Please design the part that closes a steering servo's gear room and mounts the servo in a car. Datum: case middle, z up from the servo's lowest point.

- Case face: 40.4×19.8 mm at z 27.6. Its seal surrounds a 38.1×17.5 mm room with 5.2 mm cut corners; a locating lip rises inside to z 29.8.
- Output at x 10.3: bearing 10×2.5 mm from z 36.2, 6 mm shaft, O-ring of 0.7 mm cord; horn above z 41.2.
- Gear-pin bushes 2.8×1.5 mm at x −0.95 and −9.95, from z 36.1. Gears below reach z 35.9, but under the stops, beside the output shaft, only z 33.75.
- Stop pin, 1.5 mm, 6.1 mm from the output axis, top at z 35.45: stop it 90° either side of +x.
- Four 2 mm screws on 36.3×15.8 mm, reaching z 33.4.
- Car posts: 4.4 mm rubber bushes on 49×10 mm, entering endways; seat z 27.6.
- Label: 10.1×15 mm.

Loads: bearing 154 N, stop 193 N. IP67. 100,000 yearly.

One piece has to seal, hold a bearing and two pins, stop the output and carry the servo. At 100,000 a year that is an injection moulding, in PA6-GF30 for stiffness, with everything opening along z.

- The walls are 1.15 mm at the seam and the deck is 1.2 mm. The walls, the deck's sides, inside and out, the stop lugs and the tabs' edges all have 0.5° of draft. On deck, lugs and tabs that is only about 0.02 mm over their height, but straight sides would drag along the steel as the tool opens.
- A moulded bore can't hold a ball bearing's press fit; only the small pin bushes press into plain bores, 0.06 mm under size. The bearing seat is therefore 10.04 mm, with eight crush ribs that grip by 0.04 mm a side.
- Above it, a 7.05 mm gland squeezes the O-ring by about 0.17 mm.
- A 0.9 mm rib ties the bearing boss to both pin bosses.
- Two lugs hang from the deck to z 34.1. At the height of the pin's top their faces stand 0.75 mm short of the output axis, so the pin's side meets them at exactly 90°. They start 5.3 mm from the centreline, clear of the bearing's 10.6 mm lead-in; at 4.9 mm their corners would catch both the mould's core and the bearing.
- The tabs are 2.6 mm thick, each with a sloping rib. Slots of 2.6 mm let the rubber bushes squeeze in from the ends.
- Blind 1.6 mm pilot holes, 7 mm deep, give the screws about 5.5 mm of thread and let no water through.

The part in FreeCAD (millimetres):

```python
"""Top cover."""

import math
import FreeCAD as App
import Part
from FreeCAD import Vector

LENGTH, WIDTH, CORNER_R = 40.4, 19.8, 1.0  # at the upper seam
DRAFT, WALL = 0.5, 1.2
SLOPE = math.tan(math.radians(DRAFT))
Z_UP_SEAM = 27.6
Z_EDGE, Z_LEDGE, Z_DECK, Z_FRAME = 36.0, 36.4, 38.1, 38.4
STEP_IN, EDGE_R, INSIDE_R = 0.45, 0.15, 0.3
ROOM_L, ROOM_W, ROOM_CORNER = 38.1, 17.5, 5.2  # room at the seam, corners left full for the screws
LIP_T = 0.9
LEAD_IN = 0.3
SCREW_PITCH_X, SCREW_PITCH_Y = 36.3, 15.8
SCREW_HOLE_D = 2.2
PILOT_D, PILOT_DEPTH = 1.6, 7.0
TAB_SPAN, TAB_W, TAB_T, TAB_R = 54.4, 18.8, 2.6, 1.5
HOLE_PITCH_X, HOLE_PITCH_Y, HOLE_D, SLOT_W, SLOT_R = 49.0, 10.0, 4.4, 2.6, 0.25
RIB_W, RIB_H, RIB_TIP_H = 1.2, 1.4, 0.2
DECK_W, DECK_ROUND_D, BULGE_D = 18.0, 19.4, 12.5
FRAME_X0, FRAME_X1 = -13.9, -1.2
LABEL_X, LABEL_L, LABEL_W, LABEL_R, RECESS_H = -7.45, 10.5, 15.4, 0.5, 0.2
PAD_D, Z_PAD = 4.0, 38.6
RING_D, Z_RING, CAP_D, Z_CAP = 13.2, 39.4, 11.4, 40.0


class Gear:
    def __init__(self, module, teeth, shift):
        self.module = module
        self.teeth = teeth
        self.shift = shift

    @property
    def pitch_d(self):
        return self.module * self.teeth


PINION_2, WHEEL_3 = Gear(0.4, 10, 0.4), Gear(0.4, 35, -0.4)
PINION_3, OUTPUT_WHEEL = Gear(0.6, 10, 0.4), Gear(0.6, 27, -0.15)
X_OUTPUT = 10.3
X_CENTRE = X_OUTPUT - (PINION_3.pitch_d + OUTPUT_WHEEL.pitch_d) / 2 - (PINION_3.shift + OUTPUT_WHEEL.shift) * PINION_3.module  # the gear pin nearer the output
X_END = X_CENTRE - (PINION_2.pitch_d + WHEEL_3.pitch_d) / 2  # the gear pin farther from the output
PROUD = 0.1
INSERT_D = 2.8
INSERT_L = 1.5
INSERT_PRESS = 0.06
INSERT_BOSS_D = 5.0
Z_TOP_INSERT = 36.1
BEARING_D = 10.0
BEARING_W = 2.5
SEAT_PLAY, CRUSH, CRUSH_R, SEAT_RIBS = 0.02, 0.04, 0.25, 8  # a side: moulded seats have play, and grip by crush ribs
RELIEF_D = 8.8
Z_TOP_BEARING = 36.2
BEARING_BOSS_D = 12.4
SHAFT_HOLE_D = 6.2
GLAND_D = 7.05
Z_GLAND = 39.6
STOP_PIN_D = 1.5
STOP_LUG_L = 3.0
STOP_LUG_Y = 5.3  # clear of the bearing's lead-in
Z_STOP_LUG = 34.1
Z_STOP_PIN_TOP = 35.45
SCREW_PLACES = [(i * SCREW_PITCH_X / 2, j * SCREW_PITCH_Y / 2) for i in (-1, 1) for j in (-1, 1)]


def outline(z, arcs):
    """A closed wire of arcs (x, y, radius, start angle, end angle), joined by lines. Radius 0 gives a sharp corner."""
    runs = []
    for x, y, r, a, b in arcs:
        angles = [math.radians(t) for t in (a, (a + b) / 2, b)]
        runs.append([Vector(x + r * math.cos(t), y + r * math.sin(t), z) for t in angles])
    edges = []
    for i, (start, middle, end) in enumerate(runs):
        before = runs[i - 1][2]
        if before.distanceToPoint(start) > 1e-6:
            edges.append(Part.LineSegment(before, start).toShape())
        if start.distanceToPoint(end) > 1e-6:
            edges.append(Part.Arc(start, middle, end).toShape())
    return Part.Wire(edges)


def half_turned(arcs):
    return [(-x, -y, r, a + 180, b + 180) for x, y, r, a, b in arcs]


def rectangle(z, length, width, radius=0.0, x=0.0, y=0.0):
    dx, dy = length / 2 - radius, width / 2 - radius
    return outline(z, [(x + dx, y - dy, radius, -90, 0), (x + dx, y + dy, radius, 0, 90),
                       (x - dx, y + dy, radius, 90, 180), (x - dx, y - dy, radius, 180, 270)])


def case_outline(z, grow=0.0):
    return rectangle(z, LENGTH + 2 * grow, WIDTH + 2 * grow, CORNER_R + grow)


def room_outline(z, grow=0.0):
    """The eight-sided room, which the case's lip and seal follow."""
    x, y = ROOM_L / 2 + grow, ROOM_W / 2 + grow
    corner = ROOM_CORNER + grow * (2 - math.sqrt(2))
    r = 2 + grow
    run = corner + r * math.tan(math.radians(22.5))
    half = [(x - r, y - run, r, 0, 45), (x - run, y - r, r, 45, 90),
            (run - x, y - r, r, 90, 135), (r - x, y - run, r, 135, 180)]
    return outline(z, half + half_turned(half))


def deck_outline(z, blend, inset=0.0, draw_in=0.0):
    """The raised deck: round about the output, with a bulge over the farther gear pin. The draft draws it in evenly."""
    inset += draw_in
    blend += draw_in
    corner = CORNER_R - draw_in
    left, side = FRAME_X0 + inset, DECK_W / 2 - inset
    round_r, bulge_r = DECK_ROUND_D / 2 - inset, BULGE_D / 2 - inset
    # blends between the straight sides and the two rounds
    dx = math.sqrt((round_r + blend) ** 2 - (side + blend) ** 2)
    dy = math.sqrt((bulge_r + blend) ** 2 - (left - blend - X_END) ** 2)
    a = math.degrees(math.atan2(side + blend, -dx))
    b = math.degrees(math.atan2(dy, left - blend - X_END))
    upper = [(X_OUTPUT - dx, side + blend, blend, a - 180, -90),
             (left + corner, side - corner, corner, 90, 180),
             (left - blend, dy, blend, 0, b - 180)]
    lower = [(x, -y, r, -end, -start) for x, y, r, start, end in reversed(upper)]
    return outline(z, [(X_OUTPUT, 0, round_r, -a, a)] + upper + [(X_END, 0, bulge_r, b, 360 - b)] + lower)


def tab_outline(z, draw_in):
    """The mounting tabs, with holes open to the ends."""
    r = TAB_R - draw_in
    x, y = TAB_SPAN / 2 - draw_in, TAB_W / 2 - draw_in
    slot_r, hole_r = SLOT_R - draw_in, HOLE_D / 2 + draw_in
    dy = SLOT_W / 2 + draw_in + slot_r
    dx = math.sqrt((hole_r + slot_r) ** 2 - dy ** 2)
    a = math.degrees(math.atan2(dy, dx))
    hole_x = HOLE_PITCH_X / 2
    half = [(x - r, r - y, r, -90, 0)]
    for hole_y in (-HOLE_PITCH_Y / 2, HOLE_PITCH_Y / 2):
        half += [(x - slot_r, hole_y - dy, slot_r, 0, 90),
                 (hole_x + dx, hole_y - dy, slot_r, 90, 180 - a),
                 (hole_x, hole_y, hole_r, -a, a - 360),
                 (hole_x + dx, hole_y + dy, slot_r, 180 + a, 270),
                 (x - slot_r, hole_y + dy, slot_r, 270, 360)]
    half.append((x - r, y - r, r, 0, 90))
    return outline(z, half + half_turned(half))


def turned(profile):
    """A half section in the XZ plane, from (diameter, z) corners."""
    points = [Vector(d / 2, 0, z) for d, z in profile]
    return Part.Face(Part.makePolygon(points + points[:1]))


def prism(wire, height):
    return Part.Face(wire).extrude(Vector(0, 0, height))


def loft(lower, upper):
    return Part.makeLoft([lower, upper], True, True)


def hanging(z, depth, length, width, x, y):
    """A block that hangs from z and narrows downward by the draft."""
    draw_in = depth * SLOPE
    return loft(rectangle(z - depth, length - 2 * draw_in, width - 2 * draw_in, x=x, y=y),
                rectangle(z, length, width, x=x, y=y))


def round_top(shape, radius):
    top = max(e.CenterOfMass.z for e in shape.Edges)
    return shape.makeFillet(radius, [e for e in shape.Edges if top - e.CenterOfMass.z < 1e-4])


z_tab = Z_UP_SEAM + TAB_T
z_ceiling = Z_DECK - WALL
z_seat = Z_TOP_BEARING + BEARING_W
shrink = (Z_EDGE - Z_UP_SEAM) * SLOPE

# shell with the fine step round its top edge
cover = round_top(loft(case_outline(Z_UP_SEAM), case_outline(Z_EDGE, -shrink)), EDGE_R)
step = round_top(prism(case_outline(Z_EDGE, -shrink - STEP_IN), Z_LEDGE - Z_EDGE), 2 * EDGE_R)
cover = cover.fuse(step).removeSplitter()

# raised deck, label frame, pad over the centre pin, rings round the shaft
deck = loft(*[deck_outline(z, 2 * EDGE_R, draw_in=(z - Z_EDGE + EDGE_R) * SLOPE) for z in (Z_EDGE - EDGE_R, Z_DECK)])
deck = round_top(deck, EDGE_R)
cover = cover.fuse(deck).removeSplitter()

frame_x, frame_y = FRAME_X0 + 2 * EDGE_R, DECK_W / 2 - 2 * EDGE_R  # stands in from the deck's drafted sides
plan = outline(Z_LEDGE, [(FRAME_X1, -frame_y, 0, 0, 0), (FRAME_X1, frame_y, 0, 0, 0),
                         (frame_x + CORNER_R, frame_y - CORNER_R, CORNER_R, 90, 180),
                         (frame_x + CORNER_R, CORNER_R - frame_y, CORNER_R, 180, 270)])
frame = round_top(prism(plan, Z_FRAME - Z_LEDGE), EDGE_R)
cover = cover.fuse(frame).removeSplitter()

pad = round_top(Part.makeCylinder(PAD_D / 2, Z_PAD - Z_DECK, Vector(X_CENTRE, 0, Z_DECK)), EDGE_R)
pad_x = LABEL_X + LABEL_L / 2 + RECESS_H
pad = pad.cut(Part.makeBox(PAD_D, 2 * PAD_D, 2.0, Vector(pad_x - PAD_D, -PAD_D, Z_DECK - 1.0)))
cover = cover.fuse(pad).removeSplitter()

cover = cover.cut(prism(rectangle(Z_FRAME - RECESS_H, LABEL_L, LABEL_W, LABEL_R, x=LABEL_X), RECESS_H))
for d, z in ((RING_D, Z_RING), (CAP_D, Z_CAP)):
    ring = round_top(Part.makeCylinder(d / 2, z - Z_DECK, Vector(X_OUTPUT, 0, Z_DECK)), EDGE_R)
    cover = cover.fuse(ring).removeSplitter()

# mounting tabs with open holes, and their ribs
tabs = loft(*[tab_outline(z, (z - Z_UP_SEAM) * SLOPE) for z in (Z_UP_SEAM, z_tab)])
tabs = round_top(tabs, EDGE_R)
cover = cover.fuse(tabs).removeSplitter()

root, tip = LENGTH / 2 - shrink - EDGE_R, TAB_SPAN / 2 - 2 * EDGE_R
corners = [(root, z_tab), (tip, z_tab), (tip, z_tab + RIB_TIP_H), (root, z_tab + RIB_H), (root, z_tab)]
rib = Part.Face(Part.makePolygon([Vector(x, -RIB_W / 2, z) for x, z in corners])).extrude(Vector(0, RIB_W, 0))
z_slope = z_tab + (RIB_H + RIB_TIP_H) / 2
rib = rib.makeFillet(EDGE_R, [e for e in rib.Edges if abs(e.CenterOfMass.z - z_slope) < 1e-3])
cover = cover.fuse([rib, rib.mirror(Vector(0, 0, 0), Vector(1, 0, 0))]).removeSplitter()

# gear room
room_h = Z_LEDGE - WALL - Z_UP_SEAM
room = loft(room_outline(Z_UP_SEAM), room_outline(Z_UP_SEAM + room_h, -room_h * SLOPE))
cover = cover.cut(round_top(room, INSIDE_R))
attic = loft(*[deck_outline(z, 2 * INSIDE_R, WALL, (z - Z_STOP_LUG) * SLOPE) for z in (Z_STOP_LUG, z_ceiling)])
cover = cover.cut(round_top(attic, INSIDE_R))

# bearing boss, pin bosses and the two travel stops
boss_h = z_ceiling - Z_TOP_BEARING
bosses = Part.makeBox(X_OUTPUT - X_END, LIP_T, boss_h, Vector(X_END, -LIP_T / 2, Z_TOP_BEARING))
bosses = bosses.fuse([Part.makeCylinder(d / 2, boss_h, Vector(x, 0, Z_TOP_BEARING))
                      for x, d in ((X_OUTPUT, BEARING_BOSS_D), (X_CENTRE, INSERT_BOSS_D), (X_END, INSERT_BOSS_D))]).removeSplitter()
cover = cover.fuse(bosses).removeSplitter()
lug_x = X_OUTPUT - STOP_PIN_D / 2 + (z_ceiling - Z_STOP_PIN_TOP) * SLOPE - STOP_LUG_L / 2  # true at the pin's top
lug_end = DECK_W / 2 - EDGE_R
lugs = [hanging(z_ceiling, z_ceiling - Z_STOP_LUG, STOP_LUG_L, lug_end - STOP_LUG_Y, lug_x, j * (lug_end + STOP_LUG_Y) / 2)
        for j in (-1, 1)]
cover = cover.fuse(lugs).removeSplitter()

# bearing seat with crush ribs, shaft ring gland and shaft hole
bearing = Part.makeCylinder(BEARING_D / 2 + SEAT_PLAY, BEARING_W, Vector(X_OUTPUT, 0, Z_TOP_BEARING))
crush_place = BEARING_D / 2 - CRUSH + CRUSH_R
for i in range(SEAT_RIBS):
    angle = 2 * math.pi * i / SEAT_RIBS
    place = Vector(X_OUTPUT + crush_place * math.cos(angle), crush_place * math.sin(angle), Z_TOP_BEARING)
    bearing = bearing.cut(Part.makeCylinder(CRUSH_R, BEARING_W, place))
cover = cover.cut(bearing)
seat = [(0, Z_TOP_BEARING), (BEARING_D + 2 * LEAD_IN, Z_TOP_BEARING), (RELIEF_D, Z_TOP_BEARING + LEAD_IN + (BEARING_D - RELIEF_D) / 2),
        (RELIEF_D, z_seat + PROUD), (GLAND_D + 2 * PROUD, z_seat + PROUD), (GLAND_D, z_seat + 2 * PROUD), (GLAND_D, Z_GLAND), (SHAFT_HOLE_D, Z_GLAND), (SHAFT_HOLE_D, Z_CAP), (0, Z_CAP)]
cover = cover.cut(turned(seat).revolve(Vector(0, 0, 0), Vector(0, 0, 1), 360).translated(Vector(X_OUTPUT, 0, 0)))

# seats of the pin inserts and pilot holes of the case screws
for x in (X_CENTRE, X_END):
    cover = cover.cut(Part.makeCylinder((INSERT_D - INSERT_PRESS) / 2, INSERT_L, Vector(x, 0, Z_TOP_INSERT)))
for x, y in SCREW_PLACES:
    place = Vector(x, y, Z_UP_SEAM)
    cover = cover.cut(Part.makeCylinder(PILOT_D / 2, PILOT_DEPTH, place))
    cover = cover.cut(Part.makeCone(SCREW_HOLE_D / 2, PILOT_D / 2, LEAD_IN, place))

result = cover.removeSplitter()
Part.show(result)
```
